Each UV lamp bay on a robot's body looks out through a window routed in a painted plastic shell. The raw edge and some fixture holes show, and we want a bright frame to hide them.

- Window: 114 mm wide, 500 mm tall, corner radius 4 mm.
- The shell is slightly conical: radius 182.6 mm just below the window, 177.6 mm just above it.
- One 4.5 mm fixture hole lies on the centre line above the window and one below, each centred 8 mm beyond the window's edge.
- Lamps are changed through the frame. They and their guard rods span 98 mm.
- A raised bar, 13 mm high, is bonded across each end of the frame.
- The frame sits on 0.2 mm tape, with no screws showing.
- It meets 254 nm light and daily wiping.
- Three in each robot, 600 a year.

Paint or plastic this close to the lamps would age, so the frame is bare aluminium: 1.5 mm 5052-H32, laser-cut flat, rolled and polished.

The opening is 112 × 498 mm, 1 mm inside the window all round, which hides the routed edge and still passes the lamps. The side strips are 9 mm wide. The end strips are 15 mm, enough to cover the fixture holes and to seat the 13 mm bars with 1 mm showing on each side. That makes the frame 528 mm tall. All corners have a 4 mm radius, so no sharp point meets a cleaning cloth.

The shell is a cone, but a cone is harder to roll than a cylinder. I roll the frame to one radius, 182.6 mm, the shell's size at the lower end. At the upper end the two curves differ by only about 0.3 mm across the frame's width, which the thin sheet and the tape can take up.

CAD program (FreeCAD, mm):

```python
"""Lamp surround. A bright frame, rolled to the body; it stands about the middle of its bay."""

from math import asin, degrees
import FreeCAD as App
import Part
from FreeCAD import Vector

BODY_Z, BODY_TOP, BODY_R, BODY_TOP_R = 277, 916, 183, 177
BAY_Z, BAY_TOP, BAY_W = 338, 836, 112
SURROUND_SIDE, SURROUND_END, SURROUND_T = 9, 15, 1.5


def body_r(z):
    return BODY_R + (BODY_TOP_R - BODY_R) * (z - BODY_Z) / (BODY_TOP - BODY_Z)


def hoop(r0, r1, z0, z1, arc):
    base, axis = Vector(0, 0, z0), Vector(0, 0, 1)
    sector = Part.makeCylinder(r1, z1 - z0, base, axis, arc)
    sector.rotate(Vector(0, 0, 0), axis, -90 - arc / 2)
    return sector.cut(Part.makeCylinder(r0, z1 - z0, base, axis))


SURROUND_R = body_r(BAY_Z - SURROUND_END)
BAY_ARC = 2 * degrees(asin(BAY_W / 2 / SURROUND_R))
SURROUND_ARC = BAY_ARC + 2 * degrees(SURROUND_SIDE / SURROUND_R)

r, half = SURROUND_R, (BAY_TOP - BAY_Z) / 2
part = hoop(r, r + SURROUND_T, -half - SURROUND_END, half + SURROUND_END, SURROUND_ARC)
part = part.cut(hoop(r - 1, r + 3, -half, half, BAY_ARC))
part = part.makeFillet(4, [e for e in part.Edges if e.Length < 2 * SURROUND_T])

result = part
Part.show(result)
```
